Through this part an electrician sees three fuses in a switch's cover. It also carries a monitor box. 20,000 a year.

Datum: x from the middle fuse, y up from the fuses' middle, z out from the mounting plate.

- The cover frame's opening runs to x = ±82.5 and up to y = 73.7. The part is trapped between a deck at z = 114.5 and the frame at z = 116.3, with room to x = ±90 and y = −87 to 78.
- The deck ends at y = −86.5; below it the cover is open from z = 95 outward.
- Monitor box: rim 86 × 80.5 mm, centred at x = 0, y = −4.75, seated at z = 119.5.
- Its circuit board's rear face is at z = 143.4. Two 2.9 mm screws come from behind at x = ±24, y = −15.
- Six leads pass at x = −38, 27 and 38, y = 24.5 and −37.5.
- Metal clip flanges, top z = 115.3, must be held down at 16.9 mm either side of each fuse, y = 29.5 and −32.7.
- Front limit outside the monitor box: z = 126.

The fuses must be visible, and the part sits beside live metal, so it is flame-retardant polycarbonate from a polished mould. Its walls are about 2 mm thick.

The middle fuse is not visible as drawn: its body, 60 mm wide, lies wholly behind the 86 mm monitor box, and the outer two show only beside the box. To see the middle one, the electrician must open the cover. Before the mould is cut, either the buyer accepts the monitor's signal in place of a view of that fuse, or the monitor gets a lower, wider box. The present one cannot just move up: between the fuses' upper ends at y = 36.5 and the opening's edge at 73.7 there are 37 mm, and it is 80.5 mm high. The deck's openings show the fuses only from y = −21 to 17, so a box 131 mm wide from y = 18 to 71 leaves them free and keeps the area: 131 × 53 = 6,943 mm² against 86 × 80.5 = 6,923 mm². Its signal plug goes to one side, so that no cable hangs before the fuses. The sunk floor, posts and board pins move with the box, the posts to y = 53, where the deck is open for the screws. The clip pins and the upper lead slots stay; the lower leads run up behind the pane, between the fuses, to those slots. The model doesn't have this change yet: it still has the sunk floor, posts, board pins and lower lead slots for the present box.

A 1.8 mm brim fills the gap between deck and frame and needs no screws of its own. The pane stands forward of it between the rails. At the lower end a skirt runs back to z = 95.5 and closes the opening below the deck.

The middle is sunk to a flat floor at z = 119.5, with about 0.3 mm round the monitor's rim. Two hollow posts, 11 mm across, rise from it to the board. The screw heads sit inside them, so one screw clamps post, board and box together. Three 3 mm pins support the board elsewhere.

Slots of 9 × 4.5 mm pass the leads. Eight small pins press on the inner clip flanges, and the pane's side walls hold the outer ones.

CAD program (CadQuery, mm):

```python
"""Window. Its sunk middle is the monitor's floor."""

import cadquery as cq

HALF = 104.7
WALL, THIN, DRAFT, PLAY = 2.5, 2, 0.5, 0.3
PITCH = 65
POLES = (-PITCH, 0, PITCH)
LINK_DROP = 1
LUG_Y = (31, 34)
LUG_SEAT = -LUG_Y[1] - LINK_DROP
FRAME_Z = 94
RAIL_X = 82.5
BOW_R = 3600
BOW_Y = 122
CROWN = 126.5
BAR_Y = (74, 92.5)
DECK = (112.5, 114.5)
DECK_HALF = 89.5
DECK_Y = (-86.5, 85.5)
CLIP_T = 0.8
CLIP_R = 1.6
CLIP_HALF = 13.1
CLIP_LENGTH = 13
CLIP_SLOT = 4.2
CLIP_FLANGE = 3
CLIPS_Y = (23, LUG_SEAT - CLIP_SLOT)
SPADE_X = CLIP_HALF + 1.5 * CLIP_T + 2 * CLIP_R + CLIP_FLANGE
PANE_FOOT, PANE_Z, BRIM_Z, PAD_Z = -89, 124, 116.3, 119.5
LEAD_X = (-38, 27, 38)
LEAD_Y = (24.5, -37.5)
LEAD_SLOT = (9, 4.5)
BOX_HALF = 43
BOX_Y = (-45, 35.5)
BOARD_Z = 143.4
BOARD_HOLE = 3.2
BOARD_SCREWS, BOARD_RESTS = [(-24, -15), (24, -15)], [(-13.5, 12), (13.5, 12), (2, -34)]


def about(half, middle=0):
    return middle - half, middle + half


def block(xs, ys, zs, r=0):
    """A block from one level to another; it narrows on the way by the draft."""
    plan = cq.Sketch().rect(xs[1] - xs[0], ys[1] - ys[0])
    if r:
        plan = plan.vertices().fillet(r)
    return (
        cq.Workplane("XY", origin=(sum(xs) / 2, sum(ys) / 2, zs[0]))
        .placeSketch(plan)
        .extrude(zs[1] - zs[0], taper=DRAFT)
    )


def rounds(points, d, zs, draft=DRAFT):
    return (
        cq.Workplane("XY", origin=(0, 0, zs[0]))
        .pushPoints(points)
        .circle(d / 2)
        .extrude(zs[1] - zs[0], taper=draft)
    )


def bow(top):
    """The room under the cover's long curve, which runs at the given level at BOW_Y."""
    centre = CROWN - BOW_R
    return cq.Workplane("YZ", origin=(-HALF, BOW_Y, centre)).circle(top - centre).extrude(2 * HALF)


def pane_body(inset):
    pane = block(about(RAIL_X - 0.1 - inset), (PANE_FOOT + inset, BAR_Y[0] - 0.4 - inset), (DECK[1], CROWN))
    sunk = block(
        about(BOX_HALF + PLAY + inset),
        (BOX_Y[0] - PLAY - inset, BOX_Y[1] + PLAY + inset),
        (CROWN, PAD_Z - inset),
        r=2,
    )
    return pane.intersect(bow(PANE_Z - inset)).cut(sunk)


# they hold the clips down
sides = [side for x in POLES for side in about(CLIP_HALF + 3.8, x)]
pins = rounds(
    [(side, y + CLIP_LENGTH / 2) for side in sides[1:-1] for y in CLIPS_Y], 2.2, (CROWN, DECK[1] + CLIP_T)
)

window = (
    pane_body(0)
    .union(block(about(DECK_HALF - 2), (DECK_Y[0], BAR_Y[0] + WALL), (DECK[1], BRIM_Z)))
    .cut(pane_body(THIN).cut(pins))
)
for y in CLIPS_Y:
    window = window.cut(
        block(about(PITCH + SPADE_X + 0.3), (y - PLAY, y + CLIP_LENGTH + PLAY), (DECK[1], DECK[1] + CLIP_T))
    )
window = (
    window.union(block(about(RAIL_X - 0.1), (PANE_FOOT, PANE_FOOT + THIN), (DECK[1], FRAME_Z + 1.5)))
    .union(rounds(BOARD_SCREWS, 11, (PAD_Z, BOARD_Z)))  # posts under the board
    .cut(rounds(BOARD_SCREWS, 7.2, (PAD_Z - THIN, BOARD_Z - THIN)))
    .union(rounds(BOARD_RESTS, 3, (PAD_Z, BOARD_Z)))
    .cut(rounds(BOARD_SCREWS, BOARD_HOLE, (PAD_Z, BOARD_Z), draft=0))
)
lead_slots = (
    cq.Workplane("XY", origin=(0, 0, PAD_Z - THIN))
    .pushPoints([(x, y) for x in LEAD_X for y in LEAD_Y])
    .slot2D(*LEAD_SLOT, angle=90)
    .extrude(THIN)
)

result = window.cut(lead_slots)
```
